Two levers in a float valve, each 5 mm thick, are joined by a pair of identical links, one on each side. Design the link. Its pins are 8 mm in diameter and 46 mm apart.

Each pin's usable length, from under the head to the near edge of its split-pin hole, is 13.5 mm. It must hold both links, the lever with 0.1 mm of play on each side, and a 1.6 mm washer. One lever has a rib whose underside passes 12 mm from the pin's centre.

The pair pulls with 666 N at worst, shared equally, and swings slowly under or just above drinking water at up to 80 °C. With two to a valve, that makes 20,000 a year.

The pin sets the thickness: 13.5 − 1.6 − 5.2 leaves 6.7 mm for two links, so each is 3 mm and 0.7 mm of end play remains.

Strength is no problem. Each link carries 333 N, and across the hole there is (19 − 8.2) × 3 = 32 mm² of metal, so the stress is about 10 MPa. Ordinary 304 strip is enough, and it resists the water without a coating.

At 20,000 a year the link is pierced at one station and blanked at the next, then tumbled to take off the burrs. The 19 mm width leaves 5.4 mm of metal beside each hole, 1.8 times the thickness, so the holes pierce cleanly. Full round ends of 9.5 mm radius pass the rib with 2.5 mm to spare. Holes of 8.2 mm let the pins turn freely.

The model, in CadQuery:

```python
"""Link."""

import cadquery as cq

PIN_HOLE = 8.2
LINK_L = 46
LINK_W = 19
LINK_T = 3

result = (
    cq.Workplane("XY")
    .center(LINK_L / 2, 0)
    .slot2D(LINK_L + LINK_W, LINK_W)
    .pushPoints([(-LINK_L / 2, 0), (LINK_L / 2, 0)])
    .circle(PIN_HOLE / 2)
    .extrude(LINK_T)
)
```
